Corn falls from a funnel into a pocket wheel that measures portions. This plate closes the wheel's housing and joins it to the funnel above. Datum: the wheel's axis.

- Housing: 98 mm square with 8 mm corners. Four M4 screws come up from below at ±41 mm.
- The funnel's mouth is 50 mm wide and 24 mm long, centred 27 mm in front of the axis. The funnel's slide frame is welded on top.
- A 2 mm silicone wiper lies in a 1.7 mm deep seat in the housing and must be squeezed there. Two of its lips, 9 mm wide, reach in under the mouth from the sides, and a third lies just behind the mouth's rear edge. All three must be free to bend upward.
- The doser is taken down for cleaning while the funnel stays.
- Dry food, washed at times.
- 240 a year.

The plate stays with the funnel, and the housing comes off below it. So the threads have to be in the plate: four 5.4 mm holes take self-clinching M4 nuts, and the screws are reached from underneath. The nuts must be the hardened kind for stainless sheet: plain ones are too soft to clinch into 304.

It is 3.04 mm stainless 304, cut by laser and left flat. Stainless suits the food and welds to the slide frame. The thickness holds the nuts and helps the plate stay flat between screws 82 mm apart, where it presses the wiper 0.3 mm into its seat.

The opening is 50 mm wide and 33 mm long. That is the funnel's mouth plus 9 mm toward the axis, so the plate doesn't hold the rear lip down. The side lips reach in from the opening's edges and are free too. A kernel that stands proud of its pocket can then lift a lip instead of jamming. The outline repeats the housing's 98 mm square.

The model, in CadQuery:

```python
"""Doser cover."""

import cadquery as cq

PLATE = 3.04
CLINCH = {3: (4.2, 6.3, 1.5), 4: (5.4, 7.9, 2), 5: (6.4, 8.7, 2), 6: (8.7, 11, 4)}  # self-clinching nuts give sheet its threads: hole, body, height
DOSER_SIDE = 98
DOSER_BOLT = 41
WIPER_LIP = 9
POCKET_R = 27
THROAT_MOUTH = (50, 24)

M4_HOLE = CLINCH[4][0]

# at the sides and the rear its edges stand a lip's width behind the wiper's
throat = (
    cq.Workplane("XY")
    .center(0, WIPER_LIP / 2 - POCKET_R)
    .rect(THROAT_MOUTH[0], THROAT_MOUTH[1] + WIPER_LIP)
    .extrude(PLATE)
    .edges("|Z")
    .fillet(4)
)

cover = (
    cq.Workplane("XY")
    .rect(DOSER_SIDE, DOSER_SIDE)
    .extrude(PLATE)
    .edges("|Z")
    .fillet(8)
    .cut(throat)
    .faces(">Z")
    .workplane(origin=(0, 0, 0))
    .rarray(2 * DOSER_BOLT, 2 * DOSER_BOLT, 2, 2)
    .hole(M4_HOLE)
)

result = cover
```
